- Job: one of two lengthwise members that tie the ends of a furniture dolly together. Its bare middle is also the carrying handle.
- Datum: centre of the rail's top face, x lengthwise.
- Above: an end board lies across each end, from x = 262 to 378 mm and mirrored. Its covering hangs down flat over the rail's end at x = 378.
- Below: caster plates, 92 x 64 mm and 2.5 mm thick, centred at x = ±323.
- M6 bolts come down at x = ±286.5 and ±359.5, y = ±22. They reach 32.5 mm below the datum and must also take the plate and a 7 mm nut.
- Load: 1,113 N at each end. At worst it enters at x = 262 while the wheel stands at x = 341.
- Indoors and in damp vans.
- The moulder planes strip up to 130 mm wide.
- 200,000 a year.

The bolts set the thickness. Of their 32.5 mm, plate and nut take 9.5, so 20 mm of wood leaves 3 mm of thread showing. The worst load bends the rail with 1,113 x 79 = 87,900 N·mm. On a section of 80 x 20 mm that is about 16.5 MPa, easy for maple with its grain lengthwise.

The 80 mm width covers the caster plate and leaves 18 mm, three bolt diameters, from each hole centre to the side. The length of 756 mm brings the ends flush with the boards, so the covering hangs flat, and leaves 18.5 mm beyond the last holes.

The rail is crosscut from one moulded strip and drilled with eight plain 6.6 mm holes. Both ends are alike, so it can't be fitted the wrong way round. The four long edges are rounded to 3 mm for the hand.

CAD program (FreeCAD, mm):

```python
"""Rail. Planed strip with eased edges; z = 0 is its top."""

import FreeCAD as App
import Part
from FreeCAD import Vector

LENGTH = 762
WOOD_T, EDGE_R = 20, 3
RAIL_W = 80
CARPET_T = 3
RAIL_L = LENGTH - 2 * CARPET_T
CASTER_X = 323
BOLT_PITCH = (73, 44)  # along and across the rail: the usual pattern of 3 in plate casters
BOLT_HOLE = 6.6
RAIL_HOLES = [
    (s * CASTER_X + x * BOLT_PITCH[0] / 2, y * BOLT_PITCH[1] / 2)
    for s in (-1, 1)
    for x in (-1, 1)
    for y in (-1, 1)
]

strip = Part.makeBox(RAIL_L, RAIL_W, WOOD_T, Vector(-RAIL_L / 2, -RAIL_W / 2, -WOOD_T))
long_edges = [e for e in strip.Edges if abs(e.tangentAt(e.FirstParameter).x) > 0.9]
strip = strip.makeFillet(EDGE_R, long_edges)

holes = [
    Part.makeCylinder(BOLT_HOLE / 2, WOOD_T + 2, Vector(x, y, -WOOD_T - 1))
    for x, y in RAIL_HOLES
]

result = strip.cut(holes)
Part.show(result)
```
